All the cables of a lifting film carriage end in one keyed plug, which a fitter pulls straight up. Its socket needs a holder on the carriage.

The holder stands on the top edge of an upright steel ear, 6.35 thick and 51 long fore and aft. Measure sideways from the ear's inner face and forward from the carriage's back. The socket's axis is upright, 61 out and 32 forward, to suit the cable's loop. Its neck is M32 and it clamps with a nut 36 across flats from below. The plug is 40 in diameter. The fixed mast's rear face is 60 forward, and the carriage runs along it without touching. It also passes a panel box on the mast's side, which begins 65 out and reaches back to 59 forward. The free edge of the carriage's door stands 4.5 forward when shut, from 57 out, and swings outward on a radius of 193 about an upright axis 99 out and 184 behind the carriage's back. Pulling the plug takes up to 100 N. Indoors. 300 machines a year, one each.

Everything here lies in one level plane, so a flat laser-cut plate is enough, with no folds. It is 3.04 mm S235, welded along the ear's top edge.

The mast, the panel box and the door fix the outline. Round the socket the plate is 44 mm wide, centred on the neck, so its front edge passes the mast with 6 mm to spare and the panel box with 5, and its rear edge clears the swinging door by nearly 4. That leaves nearly 6 mm of metal beside the 32.3 mm hole and seats the nut. Corners of 20 mm radius follow the plug's shape, so no sharp corner stands out where hands work.

Toward the ear it narrows to about 32 mm. Pulling the plug with 100 N, 55 mm from the ear's outer face, makes 5,500 N·mm there. On 32 × 3.04² / 6 = 49 mm³ that is about 110 MPa, under half of the yield strength.

CAD program (CadQuery, mm):

```python
"""Plug bracket. It lies on the left ear.

x runs forward, y outward and z up. The carriage's back is at x = -163, the ear's inner face at y = EAR_Y = 51.05 and its top edge at z = EAR_TOP.
"""

import math
import cadquery as cq

SKIN = 1.52
GAUGE11 = 3.04
PLATE10 = 9.53
TROLLEY_Y = 40
EAR_TOP = 335
EAR_Y, EAR_X = TROLLEY_Y + PLATE10 + SKIN, -112  # the ear's inner face and its front edge
POWER_NECK = 32
CARRIAGE_PLUG = (-131, 112, EAR_TOP + GAUGE11)

x, y, _ = CARRIAGE_PLUG

# the shallow bend in the front edge, rounded by 20
bend = math.atan2(x + 22 - EAR_X, y - 30 - EAR_Y)
leg = 20 * math.tan(bend / 2)

bracket = (
    cq.Workplane("XY", origin=(0, 0, EAR_TOP))
    .moveTo(x - 13, EAR_Y)
    .lineTo(EAR_X, EAR_Y)
    .lineTo(x + 22 - leg * math.sin(bend), y - 30 - leg * math.cos(bend))
    .tangentArcPoint((x + 22, y - 30 + leg), relative=False)
    .lineTo(x + 22, y + 22)
    .lineTo(x - 22, y + 22)
    .lineTo(x - 22, y - 16)
    .lineTo(x - 13, y - 30)
    .close()
    .extrude(GAUGE11)
)

# the two corners of the slanted side, then the two outer ones
bracket = (
    bracket.edges("|Z")
    .filter(lambda e: e.Center().x < x and y - 40 < e.Center().y < y)
    .fillet(10)
    .edges("|Z and >Y")
    .fillet(20)
)

bracket = bracket.faces(">Z").workplane(origin=CARRIAGE_PLUG).hole(POWER_NECK + 0.3)

result = bracket
```
